This is the first arm of a table-top robot, between shoulder and elbow. Datum: shoulder axis and the arm's underside.

- Shoulder joint under the arm: 40 mm pilot, sixteen M4 screws on a 77 mm circle, one 4 mm dowel.
- Elbow joint on top, 225 mm along and 60 mm up: 40 mm pilot, sixteen M3 on 62 mm, one 3 mm dowel.
- Opposite each joint a round cup is pressed in, 94 mm at the shoulder and 78 mm at the elbow. Its floor lies under the joint's screw heads. A 100 mm square lid, 2 mm thick, closes each opening flush.
- A 20 mm stop pin at x 92 stands out 18 mm below; a crash puts 19 kN sideways on it, about 12 mm under the arm.
- A 16 mm pin at x 131 stands out 9.5 mm on top and takes 17 kN. Round it sits a nylon stop block, 10 mm thick, which an M4 screw at x 145.5 keeps on the arm.
- Moulded caps close both ends with four M4 screws each.
- Working loads: 200 N upward, 600 mm from the shoulder; 178 N m peak torque from the shoulder's drive; about 180 N m tilting at the elbow.
- Users may want to narrow the shoulder's swing.
- 600 a year. No cables run inside.

The working moments are about 180 N m each at most, which barely stress a beam this size. Stiffness and the crash pins decide the section.

I use a hollow 6063 extrusion, 122 mm wide and 60 high, sawn to 343 mm and milled. The section is constant, so 600 a year justify a porthole die, and no sand core is needed. Top and bottom skins are 8 mm, since they carry bending and all the joints; the side walls are 4.5 mm.

Each pin goes through one skin and on into the other. At the shoulder pin, 19 kN acting 12 mm below the arm becomes about 25 kN in the lower skin. Over 20 × 8 mm that is about 160 MPa. Held in one skin only, the pin would lever itself out.

Each cup's opening is bored in line with the pilot in the opposite skin. Recesses 2 mm deep take the lids. Two spare M12 threads, 30° either side of the stop pin, take a screw that narrows the swing.

CAD program (CadQuery, mm):

```python
"""Inner arm. J1 is the shoulder, J2 the elbow."""

import math
import cadquery as cq

UP = (0, 0, 1)
DOWN = (0, 0, -1)
FORE = (1, 0, 0)
AFT = (-1, 0, 0)
PITCH = {4: 0.7}
CLEAR = {3: 3.4, 4: 4.5}
STOP_PIN_FIT = 0.03
MARK_W, MARK_DEPTH = 2, 1.5  # zero marks, on the left of J1 and J2


class Holes:
    """Like holes: (x, y, z) of each mouth, the way in, diameter and depth."""

    def __init__(self, mouths, way, d, depth, kind="drilled"):
        self.mouths = mouths
        self.way = way
        self.d = d
        self.depth = depth
        self.kind = kind  # all go through, but "tapped blind" and "bored blind"; also "tapped" and "reamed"


class Reducer:
    """A hat-type strain-wave reducer."""

    def __init__(self, screw, spline_circle, access):
        self.screw = screw
        self.spline_circle = spline_circle
        self.access = access  # opening in the arm's far skin, over the output screws


def circle(d, count, z, start=0):
    return [(d / 2 * math.cos(a), d / 2 * math.sin(a), z) for a in (math.radians(start + 360 * k / count) for k in range(count))]


def pairs(places, z):
    """Each (x, y) on both sides of the middle plane."""
    return [(x, side * y, z) for x, y in places for side in (1, -1)]


def polar(r, angle):
    return r * math.cos(math.radians(angle)), r * math.sin(math.radians(angle))


def shifted(points, x=0, y=0):
    return [(p[0] + x, p[1] + y, p[2]) for p in points]


INNER_LENGTH = 225
REDUCER_25 = Reducer(4, 77, 94)
REDUCER_20 = Reducer(3, 62, 78)
SPLINE_SCREWS = 16
ARM_H = 60
ARM_HALF = 61
ARM_CROWN = 2
ARM_CORNER = 3
ARM_ENDS = (-63, 280)
ARM_FLOOR, ARM_WALL, ARM_FILLET = 8, 4.5, 10
ARM_PILOT, LID, LID_T, LID_CORNER, LID_SCREWS = 40, 100, 2, 11, 40
CAP_SCREWS = (53.5, 24.5)
STOP_PIN_X, STOP_PIN, STOP_PIN_OUT = 92, (20, 75), 18  # it stands in both skins
BLOCK_PIN_X, BLOCK_PIN, BLOCK_PIN_OUT, BLOCK_SCREW_X = -94, (16, 65), 9.5, -79.5  # both x from J2; the pin, in line with the blow, stands in both skins; the screw only keeps the block on
RANGE_STOP_ANGLE, ARM_MARK_Y = 30, 53  # a cap screw in a spare tap at this angle narrows J1 on that side
LID_PLACES = [(sx * LID_SCREWS, LID_SCREWS) for sx in (-1, 1)]
ARM_J1_HOLES = Holes(circle(REDUCER_25.spline_circle, SPLINE_SCREWS, 0), UP, CLEAR[4], ARM_FLOOR)
ARM_J2_HOLES = Holes(shifted(circle(REDUCER_20.spline_circle, SPLINE_SCREWS, ARM_H), INNER_LENGTH), DOWN, CLEAR[3], ARM_FLOOR)
TOP_LID_TAPS = Holes(pairs(LID_PLACES, ARM_H - LID_T), DOWN, 3, ARM_FLOOR - LID_T, "tapped")
BOTTOM_LID_TAPS = Holes(shifted(pairs(LID_PLACES, LID_T), INNER_LENGTH), UP, 3, ARM_FLOOR - LID_T, "tapped")
STOP_PIN_HOLE = Holes([(STOP_PIN_X, 0, 0)], UP, STOP_PIN[0] - STOP_PIN_FIT, STOP_PIN[1] - STOP_PIN_OUT, "bored blind")
J1_RANGE_TAPS = Holes(pairs([polar(STOP_PIN_X, RANGE_STOP_ANGLE)], 0), UP, 12, ARM_FLOOR + 2, "tapped")
BLOCK_PIN_SEAT = Holes([(INNER_LENGTH + BLOCK_PIN_X, 0, ARM_H)], DOWN, BLOCK_PIN[0] - STOP_PIN_FIT, BLOCK_PIN[1] - BLOCK_PIN_OUT, "bored blind")
BLOCK_TAP = Holes([(INNER_LENGTH + BLOCK_SCREW_X, 0, ARM_H)], DOWN, 4, ARM_FLOOR, "tapped")
CAP_TAPS = [Holes([(x, sy * CAP_SCREWS[0], ARM_H / 2 + sz * CAP_SCREWS[1]) for sy in (-1, 1) for sz in (-1, 1)], way, 4, 9, "tapped blind") for x, way in zip(ARM_ENDS, (FORE, AFT))]


def dowel_hole(gear, z, way, depth, x=0, side=1):
    """Between two output screws; reamed. side is -1 where the joint lies over."""
    at = polar(gear.spline_circle / 2, side * 180 / SPLINE_SCREWS)
    return Holes([(at[0] + x, at[1], z)], way, gear.screw, depth, "reamed")


ARM_J1_DOWEL, ARM_J2_DOWEL = dowel_hole(REDUCER_25, 0, UP, ARM_FLOOR), dowel_hole(REDUCER_20, ARM_H, DOWN, ARM_FLOOR, x=INNER_LENGTH, side=-1)


def barrel(d, z0, z1, x=0):
    return cq.Workplane("XY", origin=(x, 0, z0)).circle(d / 2).extrude(z1 - z0)


def hole_section(holes):
    """(r, depth) round half of one hole."""
    r, depth = holes.d / 2, holes.depth
    if holes.kind == "tapped blind":
        core, end = r - PITCH[holes.d] / 2, depth + 2 * PITCH[holes.d]
        return [(0, 0), (r, 0), (r, depth), (core, depth), (core, end), (0, end + 0.6 * core)]
    return [(0, 0), (r, 0), (r, depth), (0, depth)]


def drill(body, *patterns):
    for holes in patterns:
        tool = cq.Workplane("XZ").polyline(hole_section(holes)).close().revolve(360, (0, 0, 0), (0, 1, 0))
        body = body.cut(tool.newObject([tool.val().moved(cq.Plane(p, normal=holes.way).location) for p in holes.mouths]))
    return body


def zero_mark(x, z):
    length = ARM_HALF - ARM_MARK_Y + MARK_W
    return cq.Workplane("XY", origin=(x, (ARM_MARK_Y + ARM_HALF) / 2, z)).slot2D(length, MARK_W, 90).extrude(MARK_DEPTH)


def arm_beam(wall=0, floor=0, corner=ARM_CORNER):
    """The beam, end to end: flat above and below, crowned at the sides."""
    half, high = ARM_HALF - wall, ARM_H / 2 - floor
    edge = half - ARM_CROWN * (2 * high / ARM_H) ** 2
    return (
        cq.Workplane("YZ", origin=(ARM_ENDS[0], 0, ARM_H / 2))
        .moveTo(edge, -high)
        .threePointArc((half, 0), (edge, high))
        .lineTo(-edge, high)
        .threePointArc((-half, 0), (-edge, -high))
        .close()
        .extrude(ARM_ENDS[1] - ARM_ENDS[0])
        .edges("|X")
        .fillet(corner)
    )


def lid_recess(x, z):
    return (
        cq.Workplane("XY", origin=(x, 0, z))
        .rect(LID + 0.6, LID + 0.6)
        .extrude(LID_T)
        .edges("|Z")
        .fillet(LID_CORNER + 0.3)
    )


part = (
    arm_beam()
    .cut(arm_beam(ARM_WALL, ARM_FLOOR, ARM_FILLET))
    .cut(lid_recess(0, ARM_H - LID_T))
    .cut(lid_recess(INNER_LENGTH, 0))
    .cut(barrel(REDUCER_25.access, ARM_H / 2, ARM_H))
    .cut(barrel(REDUCER_20.access, 0, ARM_H / 2, INNER_LENGTH))
    .cut(barrel(ARM_PILOT, 0, ARM_H / 2))
    .cut(barrel(ARM_PILOT, ARM_H / 2, ARM_H, INNER_LENGTH))
)

# outer mouths of the pilots and of the access openings
mouths = [cq.Vector(x, 0, z) for x, z in ((0, 0), (0, ARM_H - LID_T), (INNER_LENGTH, LID_T), (INNER_LENGTH, ARM_H))]
part = (
    part.edges("%CIRCLE")
    .filter(lambda e: any((e.Center() - m).Length < 0.01 for m in mouths))
    .chamfer(0.5)
)

part = part.cut(zero_mark(0, 0)).cut(zero_mark(INNER_LENGTH, ARM_H - MARK_DEPTH))
part = drill(part, ARM_J1_HOLES, ARM_J2_HOLES, ARM_J1_DOWEL, ARM_J2_DOWEL, TOP_LID_TAPS, BOTTOM_LID_TAPS, STOP_PIN_HOLE, J1_RANGE_TAPS, BLOCK_TAP, BLOCK_PIN_SEAT, *CAP_TAPS)

result = part
```
